If a spraying drone tips over, its full tank, 127 kg, must not fall out of the frame; in normal use nothing but four load cells may carry it. The tank rests on them by pegs that stand 11 mm deep in cups. A straight passage of 26 mm bore crosses it from side to side and ends 136 mm either side of the middle. In line with its axis, 3 mm sheet walls stand on the frame with their inner faces 200 mm from the middle, and battery packs begin at 208 mm. Bought clamp collars, 11 mm wide, can be set against the sheets' inner faces. Design the member that retains the tank. It has to come out by hand when the tank is removed, and withstand wet and spray; 200 a year.

A bar through the passage, hung in the two sheet walls, retains the tank without touching it. I make it a tube of 6061-T6, 16 mm outside with a 2 mm wall, sawn to length and anodised.

The diameter is a balance. Inside the 26 mm bore it leaves 5 mm all round, so the weighing stays free. Yet the tank can rise only 5 mm before it meets the tube, and its weight then bends the tube by about 3 mm: 8 mm in all, less than the pegs' 11 mm, so they stay in their cups.

Upside down, the tank puts 1,246 N on the tube, 623 N at each end of the passage. From there to a sheet wall is about 65 mm, which makes 40 N m. With a section modulus of 275 mm³ the stress is about 147 MPa, below yield for this alloy. That holds for a slow roll. If the tank drops freely through the 5 mm gap, it strikes with about three times its weight, which would make some 460 MPa, past the 276 MPa at which the alloy yields. The tube then gives by about 9 mm, part of it for good: it still holds the tank, but the pegs can jump out of their cups, and the tube must be replaced.

At 411 mm long it stands 2.5 mm proud of each sheet and stops 2.5 mm short of the packs. Plain ends let it slide out once a pack is lifted out and the collars are loosened.

The part in CadQuery (millimetres):

```python
"""Tank keeper."""

import cadquery as cq

BEAM_W = 40
SIDE_X = 180
KEEPER_D = 16
KEEPER_WALL = 2
KEEPER_PROUD = 2.5
BAY_T = 3


def cross_tube(d, wall, half):
    return cq.Workplane("YZ").circle(d / 2).circle(d / 2 - wall).extrude(half, both=True)


KEEPER_HALF = SIDE_X + BEAM_W / 2 + BAY_T + KEEPER_PROUD


def make_tank_keeper():
    """Runs from one sheet wall to the other through the tank's passage without touching it: the tank is weighed freely, but is caught if the drone tips over."""
    return cross_tube(KEEPER_D, KEEPER_WALL, KEEPER_HALF)


result = make_tank_keeper()
```
